Body of a robot's elbow joint. Datum: joint axis; heights in mm from the output face, angles from the side port, counter-clockwise seen from the lid.

- Gear: 110 diameter, seats at 47, twelve M4 on a 102 circle.
- Grease shield: 87.4 diameter, bedded in sealant on a floor at 48.6.
- Seal ring: floats on a 115 nose, 9 to 11.5, and slides on the output flange; its rubber band seals against the shoulder at 11.5.
- Stator: 80 diameter, 52.5 to 75.5, bonded; it gives off heat. Its leads leave the cup toward the port by an 8 hole at 78, 7 beside the port's axis on the 270° side.
- Rear bearing: 47 diameter, 80 to 87, pushed toward the lid.
- Brake pin: 5 diameter, radius 45.5 at 135°, guide top at 85.
- Board: three M3 at radius 48, height 88.8, at 60°, 180° and 300°.
- Heat plate: two M3 at radius 50.8, height 99, at 240° and 270°.
- Upper arm: port face 70 from the axis, centred at 71; spigot 92 x 7, ten M4 on a 102 circle, and an M3 alignment screw from the lid's side, 4 behind the face. Wires pass here.
- Lid: plane tilted 15°, highest over the port, crossing the axis at 115.4.
- Load: 150 N·m about the axis, 225 in a shock. IP54.
- 5,000 a year.

So many seats on two crossing axes suit one casting better than a body milled from solid. At 5,000 a year, a die with three slides pays. A380 fills the 3 mm walls and leads the motor's heat outward.

The barrel is 120 mm across, 5 mm a side over the gear. Inside it stands a cup for stator and bearing, with a lip behind the bearing to take its push. The room round the cup is cored from the lid side. Ribs tie the gear's screw bosses to the cup, and webs stay the three board posts. Cast walls have 1.3° of draft.

Seats carry 0.4 mm of stock and are machined from three sides, with the gear, stator and bearing bores on one axis. The port is 116 mm across. A 225 N·m shock bends its joint, and loads the outermost M4 with 4 × 225 / (10 × 0.102) = 880 N. A window behind the port lets the wires through. The outside is painted.

The model, in build123d:

```python
"""Medium housing."""

import math
from types import SimpleNamespace
from build123d import *

UPPER_OFFSET = 176  # axis 1 to the upper tube
RATIO, EFFICIENCY = 101, 0.8  # flexspline held, circular spline driven
G18 = 9.73  # G1/8
PITCH = {2: 0.4, 3: 0.5, 4: 0.7, 5: 0.8, 6: 1, 8: 1.25, G18: 0.907, 20: 1.5, 40: 1.5}
CORE = {3: 2.5, 4: 3.3, 5: 4.2, 6: 5, 8: 6.8, G18: 8.8, 20: 18.5}
LEAD_IN = 0.5
BOND = 0.02
DRAFT, BOSS_DRAFT, PIN_DRAFT = (math.tan(math.radians(angle)) for angle in (1.3, 1, 0.7))
NOSE = 2.5
SPIGOT = 7
ALIGN_AT = 4
GEAR_SCREWS = 12
BEARING_W = 7
BEARING_LIP = 1.5
WAVE_ROOM = 3
HUB_STEP = 0.5
SHIELD_RECESS = 1.6
POST_ANGLES, POST_R = (60, 180, 300), 3.3
BRAKE_ANGLE, BRAKE_BOSS_R = 135, 5
LEDGE_ANGLES, LEDGE_W, SPOT_FACE = (240, 270), 7, 14  # wall bosses that carry the heat plate
HEAT_T = 4
PAD_GAP = 0.8
LEAD_Y = -7  # the motor leads leave the cup beside the port's axis
BOARD_T = 1.6
PLATE_T = 1.5
NOTCH_W = 22  # wire way in the board's edge
LOW_SPACER, MID_SPACER, STUD = 15, 12, 6
PIN_D = 5
PIN_SHANK = 16
SPRING_FITTED = 9
STAR_T = 1.8
WASHER_T = 1.2
FACING_T = 0.8
FACING_W = 3.5
FACING_FRICTION = 0.4
RETAINER_T = 1
DISC_HUB = 3


def module(**sizes):
    """One size of joint. z runs from the output face to the lid, x toward the side port; radii end in _r.
    preload, clutch: strip thickness and newtons of the two wave springs. bridges: first row and pitch. pad: x0, x1, y0, y1 under them.
    feeds: wires to a pole at the drive board's two bus sockets. arms: of the brake star. brake_in: how far the boss stands inside the brake pin."""
    s = SimpleNamespace(**sizes)
    s.mouth = s.plate + s.gap  # the housing begins behind the spanner gap
    s.nose_r = s.r - 2.5
    s.seat = s.hub + s.gear_w  # of the gear
    s.stack_z = s.seat + 2.5 + s.winding
    s.floor = s.stack_z + s.stack + s.winding + 1.5  # of the motor cup
    s.cup_r = s.stator_r + s.wall
    s.star_z = s.floor + BEARING_W
    s.arms_z = s.star_z + WASHER_T + FACING_T
    s.clutch_z = s.arms_z + STAR_T + FACING_T + WASHER_T  # foot of its spring
    s.retainer_z = s.clutch_z + WAVE_ROOM
    s.slip = FACING_FRICTION * s.clutch[1] * (s.rear[1] + FACING_W) / 1000  # N m at the star: over the joint's peak, under what the gear bears for a moment
    s.guide_z = s.star_z - 2  # top of the brake pin's boss
    s.disc_z = s.retainer_z + RETAINER_T + 1
    s.shaft_end = s.disc_z + DISC_HUB
    s.post_z = s.shaft_end + 3 - LOW_SPACER
    s.board_z = s.post_z + LOW_SPACER
    s.board_top = s.board_z + BOARD_T
    s.ledge_z = s.board_z - PAD_GAP - HEAT_T
    s.ledge_r = s.r - s.wall - 6.2
    s.magnet_r = s.inner[1] / 2 - HUB_STEP
    s.plate_z = s.board_top + MID_SPACER
    s.lid_seat = s.plate_z + PLATE_T + s.top_spacer
    s.tube_end = s.board_top + 7.5
    s.rim_z = s.port_z + s.port_r + 2.5 - s.r * math.tan(math.radians(s.slant))  # on the axis
    s.boss_z = s.seat + s.gear_thread + 2 * PITCH[s.gear_m] + 4
    s.lead_z = s.stack_z + s.stack + s.lead_rise
    s.notch_x = s.brake_r - 1.5
    s.guard_x = s.notch_x + 1
    s.tie_z, s.tie_r = s.board_top + 5, s.plate_r - 7
    s.rated = min(s.gear_limit, math.floor(s.torque * RATIO * EFFICIENCY))  # the peak is the controller's limit
    return s


LARGE = module(
    name="Large", r=75.5, wall=3.5, port_z=90, port_x=UPPER_OFFSET - 90, port_r=74, top=163, slant=18, crown=9, lid_inset=14, blend=5,
    plate=5, gap=7.5, hub=16, hub_r=57, pilot_r=59, bolt_r=65.5, bolts=12, bolt_m=6, bolt_l=16, bolt_thread=11, keyhole=12.2, twist=10, align_l=16,
    frame=32, gear_r=71, gear_w=42, gear_bolt_r=66, gear_start=15, gear_m=5, gear_l=40, gear_thread=12, teeth_r=40.6, spline_r=55, spline_w=11,
    out_r=50, outs=12, out_l=20, out_sink=5.5, gear_grams=2900,
    stator_r=50, stack=29, winding=3.5, air_r=36, rotor_r=25, rim=3, lead_hole=10, lead_rise=3, motor_grams=(630, 130, 350), torque=3.6, rpm=2050,
    front=("6808", 40, 52), rear=("6808", 40, 52), inner=("6705", 25, 32), cam_r=23, bore_r=15, tube_r=14, way_r=10,
    seal_r=29, preload=(0.6, 245), clutch=(0.55, 260), bridges=(-35, 10), pad=(-15, 15, -59, -31), feeds=(4, 4), grommet=20, arms=3, brake_r=55, brake_in=0,
    post_r=61, board_r=68, socket_r=55, plate_r=42.5, amps=15.5, top_spacer=10, gear_limit=281, peak=330, speed=120)
MEDIUM = module(
    name="Medium", r=60, wall=3, port_z=71, port_x=70, port_r=58, top=137, slant=15, crown=5, lid_inset=11, blend=4,
    plate=3.5, gap=5.5, hub=13, hub_r=44.5, pilot_r=46, bolt_r=51, bolts=10, bolt_m=4, bolt_l=12, bolt_thread=9, keyhole=8.8, twist=11, align_l=12,
    frame=25, gear_r=55, gear_w=34, gear_bolt_r=51, gear_start=0, gear_m=4, gear_l=30, gear_thread=9.5, teeth_r=31.8, spline_r=42.5, spline_w=10,
    out_r=38.5, outs=12, out_l=16, out_sink=4.5, gear_grams=1300,
    stator_r=40, stack=23, winding=3, air_r=29, rotor_r=20, rim=2.5, lead_hole=8, lead_rise=2.5, motor_grams=(345, 65, 200), torque=1.75, rpm=3050,
    front=("6806", 30, 42), rear=("6807", 35, 47), inner=("6704", 20, 27), cam_r=18, bore_r=12, tube_r=11, way_r=8,
    seal_r=23.5, preload=(0.4, 145), clutch=(0.4, 145), bridges=(-27, 8), pad=(-15, 15, -47, -28), feeds=(4, 1), grommet=14, arms=2, brake_r=45.5, brake_in=0,
    post_r=48, board_r=54, socket_r=42, plate_r=33, amps=11, top_spacer=8, gear_limit=140, peak=150, speed=180)
UP = (Align.CENTER, Align.CENTER, Align.MIN)
DOWN = (Align.CENTER, Align.CENTER, Align.MAX)


def polar(r, angle):
    return r * math.cos(math.radians(angle)), r * math.sin(math.radians(angle))


def circle_of(r, count, start=0.0):
    return [polar(r, start + 360 * k / count) for k in range(count)]


def profile(points, plane=Plane.XZ):
    """A closed outline; on XZ it is the half section (r, z) of a turned piece."""
    return plane * Face(Wire.make_polygon([(u, v, 0) for u, v in points]))


def turned(points):
    with BuildPart() as piece:
        revolve(profile(points), Axis.Z)
    return piece.part


def drilled(places, d, depth):
    """Holes down the z axis of each place."""
    add([place * Pos(0, 0, -depth) * Solid.make_cylinder(d / 2, depth) for place in places], mode=Mode.SUBTRACT)


def tapped(places, m, depth):
    drilled(places, m, depth)
    drilled(places, CORE[m], depth + 2 * PITCH[m])


def on_top(points, z):
    return [Pos(x, y, z) for x, y in points]


def from_below(points, z):
    return [Pos(x, y, z) * Rot(180, 0, 0) for x, y in points]


def radial(r, angle, z):
    """A place on a cylinder, with its z axis pointing outward."""
    return Rot(0, 0, angle) * Pos(r, 0, z) * Rot(0, 90, 0)


def bolt_angles(s):
    return [(k + 0.5) * 360 / s.bolts for k in range(s.bolts)]


def bolt_points(s):
    return [polar(s.bolt_r, a) for a in bolt_angles(s)]


def gear_points(s):
    return circle_of(s.gear_bolt_r, GEAR_SCREWS, s.gear_start)


def post_points(s):
    return [polar(s.post_r, a) for a in POST_ANGLES]


def ledge_points(s, inward=0.0):
    return [polar(s.ledge_r - inward, a) for a in LEDGE_ANGLES]


def spot_faces(s):
    """On the two ledges and on the brake pin's boss."""
    return [*on_top(ledge_points(s, 1.4), s.ledge_z), Pos(*polar(s.brake_r - s.brake_in, BRAKE_ANGLE), s.guide_z)]


def port_of(s):
    """The face of a housing's side port: z points out of it, x to the alignment screw."""
    return Location(Plane((s.port_x, 0, s.port_z), x_dir=(0, 0, 1), z_dir=(1, 0, 0)))


def rim_of(s, lift=0.0):
    """The slanted plane on which the lid sits."""
    return Pos(0, 0, s.rim_z) * Rot(0, -s.slant, 0) * Pos(0, 0, lift)


def machine_port(s, port):
    """The tapped half of a coupling: pilot H7 with its lead-in, ring of threads, thread of the alignment screw."""
    pilot = [(0, 0), (s.pilot_r + LEAD_IN, 0), (s.pilot_r, -LEAD_IN), (s.pilot_r, -SPIGOT - 0.5), (0, -SPIGOT - 0.5)]
    add(port * turned(pilot), mode=Mode.SUBTRACT)
    tapped([port * p for p in on_top(bolt_points(s), 0)], s.bolt_m, s.bolt_thread)
    drilled([port * radial(s.port_r + 2, 0, -ALIGN_AT)], 3, s.port_r - s.pilot_r + 3)


def housing_skin(s, stock=0.0):
    """Barrel and port with their blend, cut off at the lid's slanted rim."""
    with BuildPart() as skin:
        with Locations((0, 0, -20)):
            Cylinder(s.r, s.top + 40, align=UP, rotation=(0, 0, 180))
        with Locations(port_of(s) * Pos(0, 0, stock)):
            Cylinder(s.port_r, s.port_x + stock, align=DOWN)
        fillet(skin.edges().filter_by(GeomType.BSPLINE), s.blend)
        split(bisect_by=Plane(rim_of(s)), keep=Keep.BOTTOM)
        split(bisect_by=Plane.XY.offset(s.mouth + NOSE), keep=Keep.TOP)
        with Locations((0, 0, s.mouth - stock)):
            Cylinder(s.nose_r + stock, NOSE + stock, align=UP, rotation=(0, 0, 180))
    return skin.part


def gear_core(s, stock=0.4):
    """Room for gear, stator and rear bearing, as cast."""
    steps = [(s.gear_r - stock, s.mouth - 2, s.seat - stock), (s.stator_r - stock - 0.05, s.seat - stock, s.stack_z + s.stack - stock),
             (s.stator_r - 0.9 - (s.stack + s.winding + 2.5) * DRAFT, s.stack_z + s.stack - stock, s.floor - stock),
             (s.rear[2] / 2 - stock, s.floor - stock, s.star_z - stock), (s.rear[2] / 2 - 1.5, s.star_z - stock, s.star_z + BEARING_LIP)]
    wall = [p for r, z0, z1 in steps for p in ((r, z0), (r - (z1 - z0) * DRAFT, z1))]
    with BuildPart() as core:
        revolve(profile([(0, s.mouth - 2), *wall, (0, s.star_z + BEARING_LIP)]), Axis.Z)
        add([p * core_pin(CORE[s.gear_m] - 0.1, s.gear_thread - 0.5) for p in from_below(gear_points(s), s.seat)])
        under_spring = s.guide_z - PIN_SHANK - SPRING_FITTED - 3 - s.seat
        add(from_below([polar(s.brake_r - s.brake_in, BRAKE_ANGLE)], s.seat)[0] * core_pin(5.5, under_spring))
    return core.part


def drafted_post(r, height):
    """A boss that hangs down from z = 0."""
    return Pos(0, 0, -height) * Solid.make_cone(r + height * BOSS_DRAFT, r, height)


def core_pin(d, depth):
    """Cores a boss, down from z = 0."""
    return Pos(0, 0, -depth) * Solid.make_cone(d / 2 - depth * PIN_DRAFT, d / 2 + 1.5 * PIN_DRAFT, depth + 1.5)


def lid_core(s, stock=0.4):
    """Room round the motor cup, as cast, with ribs, screw bosses, three posts webbed to the cup, two ledges and the brake pin's boss."""
    web, top, roof, neck = s.seat + s.wall + 1, s.top + 15, s.floor + s.wall, s.rear[2] / 2 + s.wall
    outer = s.r - s.wall + 0.3
    with BuildPart() as core:
        revolve(profile([(0, top), (0, s.star_z + BEARING_LIP), (neck, s.star_z + BEARING_LIP), (neck + 0.3, roof), (s.cup_r - 1.5, roof), (s.cup_r, roof - 1.5),
                         (s.cup_r + (roof - web) * DRAFT, web), (outer - (s.rim_z - web) * DRAFT, web), (outer + (top - s.rim_z) * DRAFT, top)]), Axis.Z)
        if s is LARGE:  # flutes thin the wall where the port's bosses run into it
            add([p * Solid.make_cone(8, 9.2, top - web - 1) for p in on_top([polar(s.r - 11, a) for a in (-58, 58)], web + 1)])
        tall = s.boss_z - web + 1
        rib = profile([(-1.2, s.boss_z - 1), (1.2, s.boss_z - 1), (1.8, web - 1), (-1.8, web - 1)], Plane.YZ.offset(s.cup_r - 1))
        rib = Solid.extrude(rib, (s.gear_bolt_r - s.cup_r + 1, 0, 0))
        add([Rot(0, 0, s.gear_start + 360 * k / GEAR_SCREWS) * rib for k in range(GEAR_SCREWS)], mode=Mode.SUBTRACT)
        add([p * drafted_post(s.gear_m + 1.2, tall) for p in on_top(circle_of(s.gear_bolt_r + 1.2, GEAR_SCREWS, s.gear_start), s.boss_z)], mode=Mode.SUBTRACT)
        tall = s.post_z + stock - web + 1
        add([p * drafted_post(POST_R, tall) for p in on_top(post_points(s), s.post_z + stock)], mode=Mode.SUBTRACT)
        half = 2.8 if s is MEDIUM else 1.2  # its posts stand so near the cup that the stay fills the gap
        foot = half + (roof - web) * BOSS_DRAFT
        stay = profile([(-half, roof - 2), (half, roof - 2), (foot, web - 1), (-foot, web - 1)], Plane.YZ.offset(s.cup_r - 1))
        add([Rot(0, 0, a) * Solid.extrude(stay, (s.post_r - s.cup_r + 1, 0, 0)) for a in POST_ANGLES], mode=Mode.SUBTRACT)
        for angle in LEDGE_ANGLES:
            with BuildSketch(Plane(Rot(0, 0, angle) * Pos(s.ledge_r + 6, 0, s.ledge_z + stock))):
                SlotCenterToCenter(12, LEDGE_W)
            extrude(amount=web - 1 - s.ledge_z - stock, taper=-1, mode=Mode.SUBTRACT)
        add(Pos(*polar(s.brake_r - s.brake_in, BRAKE_ANGLE), s.guide_z + stock) * drafted_post(BRAKE_BOSS_R, tall), mode=Mode.SUBTRACT)
        add(Pos(*polar(s.brake_r, BRAKE_ANGLE), s.guide_z) * core_pin(PIN_D - 0.6, PIN_SHANK + SPRING_FITTED - 2))
    return core.part


def port_core(s, stock=0.4):
    """Room in the side port, as cast, with the coupling's bosses and the window for the wires."""
    inner = s.port_r - s.wall
    deep = s.port_x - math.sqrt(s.r ** 2 - (inner - 3) ** 2)
    low, high = s.boss_z + 1.5, s.port_z + 0.65 * s.pilot_r
    with BuildPart() as core:
        add(port_of(s) * Pos(0, 0, -deep) * Solid.make_cone(inner - (deep + 2) * DRAFT, inner, deep + 2))
        for angle, m in [(0, 3), *((a, s.bolt_m) for a in bolt_angles(s))]:
            with BuildSketch(Plane(port_of(s) * Rot(0, 0, angle) * Pos(0, 0, 3))):
                with Locations((s.pilot_r - stock + 12, 0)):
                    SlotOverall(24, m + 2.6)
            extrude(amount=-deep - 4, taper=-0.7, mode=Mode.SUBTRACT)
        Cylinder(s.r - 0.2, s.top, align=UP, rotation=(0, 0, 180), mode=Mode.SUBTRACT)
        with BuildSketch(Plane.YZ.offset(s.r + 2)):
            with Locations((0, (low + high) / 2)):
                RectangleRounded(NOTCH_W + 8, high - low, 6)
        extrude(amount=-12, taper=3)
        for x, y in bolt_points(s) if s is LARGE else ():
            to_barrel = s.port_x - math.sqrt(s.r ** 2 - y ** 2)
            add(port_of(s) * Pos(x, y, 0) * core_pin(CORE[s.bolt_m] - 0.1, min(to_barrel, 24)))
    return core.part


def housing_casting(s, stock=0.4):
    with BuildPart() as casting:
        add(housing_skin(s, stock))
        for core in (gear_core, lid_core, port_core):
            add(core(s, stock), mode=Mode.SUBTRACT)
    return casting.part


def housing_bores(s):
    """Radius and floor of each machined step: gear (H7, but drawn with 0.03 of play on the radius), shield, stator, end winding, bearing with its glue gap."""
    return [(s.gear_r + 0.03, s.seat), (s.spline_r + 1.2, s.seat + SHIELD_RECESS), (s.stator_r, s.stack_z + s.stack),
            (s.stator_r - 0.8, s.floor), (s.rear[2] / 2 + BOND, s.star_z)]


def seat_mouths(s):
    """Radius and height at which the stator and the rear bearing enter their seats."""
    steps = housing_bores(s)
    return [(steps[k][0], steps[k - 1][1]) for k in (2, 4)]


s = MEDIUM

with BuildPart() as piece:
    add(housing_casting(s))
    split(bisect_by=Plane.YZ.offset(s.port_x), keep=Keep.BOTTOM)
    revolve(profile([(0, 0), (s.r, 0), (s.r, s.mouth + NOSE), (s.nose_r, s.mouth + NOSE), (s.nose_r, s.mouth),
                     (s.gear_r + LEAD_IN, s.mouth), (s.gear_r - 1, s.mouth + LEAD_IN + 1), (0, s.mouth + LEAD_IN + 1)]), Axis.Z, mode=Mode.SUBTRACT)
    for r, z in housing_bores(s):
        Cylinder(r, z, align=UP, mode=Mode.SUBTRACT)
    for r, z in seat_mouths(s):
        revolve(profile([(0, z), (r + LEAD_IN, z), (r - 1, z + LEAD_IN + 1), (0, z + LEAD_IN + 1)]), Axis.Z, mode=Mode.SUBTRACT)
    tapped(from_below(gear_points(s), s.seat), s.gear_m, s.gear_thread)
    machine_port(s, port_of(s))
    drilled([Pos(s.cup_r + 3, LEAD_Y, s.lead_z) * Rot(0, 90, 0)], s.lead_hole, s.wall + 7)
    drilled(on_top(post_points(s), s.post_z + 1), 10, 1)
    drilled([p * Pos(0, 0, 1) for p in spot_faces(s)], SPOT_FACE, 1)
    tapped(on_top(ledge_points(s), s.ledge_z), 3, STUD + 1.5)
    tapped(on_top(post_points(s), s.post_z), 3, STUD + 1.5)
    guide = on_top([polar(s.brake_r, BRAKE_ANGLE)], s.guide_z)
    drilled(guide, PIN_D, PIN_SHANK + 2)
    drilled(guide, PIN_D - 0.2, PIN_SHANK + SPRING_FITTED)

result = piece.part
```
